- A wind vane's tail pulls with about 1,300 g·mm about its upright axis. This part must cancel that, so that a leaning mast does not turn the vane.
- It mounts on the end of the nose arm, a flat face 12 mm across, 49 mm from the axis.
- The face has an M6 × 1 thread, 24 mm deep, cut in ABS along the arm.
- It must not work loose as the vane swings, and must not overload the plastic thread.
- Anything up to 140 mm from the axis stays inside the circle that the tail sweeps.
- Rain, sun, -30 to 50 °C, no upkeep.
- 8,000 a year.

A dense, rustproof metal keeps the weight small, so it is turned from 316 stainless and passivated.

The head is 11.7 mm across, just inside the 12 mm arm, and 22 mm long. It weighs 18.9 g with its centre 60 mm from the axis, which gives 1,130 g·mm. The threaded stem adds about 4 g at 38 mm, or 150 g·mm. Together they come to about 1,300 g·mm, and the tip stays 71 mm from the axis.

The M6 stem is 22 mm long. That spreads the load over much of the soft ABS thread and leaves 2 mm before the thread ends. A relief, 4.6 mm across and 2 mm wide, lets the shoulder seat flat on the arm. The part is screwed in by hand and locked with a drop of adhesive, so it needs no spanner flats. The outer edge is rounded by 0.8 mm.

The model, in FreeCAD:

```python
"""Counterweight: z = 0 at its shoulder, 49 mm from the vane's axis; the stem points along +z, toward that axis."""

import FreeCAD as App
import Part
from FreeCAD import Vector

WEIGHT_D, WEIGHT_L, WEIGHT_EDGE = 11.7, 22, 0.8
STEM_D = 6
STEM_L = 22
STEM_RELIEF_D, STEM_RELIEF_W, STEM_CHAMFER = 4.6, 2, 0.7
END_CHAMFER = 0.3


def rim(shape, z):
    """The circular edges of a turned shape at height z."""
    return [e for e in shape.Edges if abs(e.CenterOfMass.z - z) < 1e-4]


weight = Part.makeCylinder(WEIGHT_D / 2, WEIGHT_L, Vector(0, 0, -WEIGHT_L))
weight = weight.makeFillet(WEIGHT_EDGE, rim(weight, -WEIGHT_L))
weight = weight.makeChamfer(END_CHAMFER, rim(weight, 0))

relief = Part.makeCylinder(STEM_RELIEF_D / 2, STEM_RELIEF_W)
stem = Part.makeCylinder(STEM_D / 2, STEM_L - STEM_RELIEF_W, Vector(0, 0, STEM_RELIEF_W))
stem = stem.makeChamfer(STEM_CHAMFER, rim(stem, STEM_L))

result = weight.multiFuse([relief, stem])
Part.show(result)
```
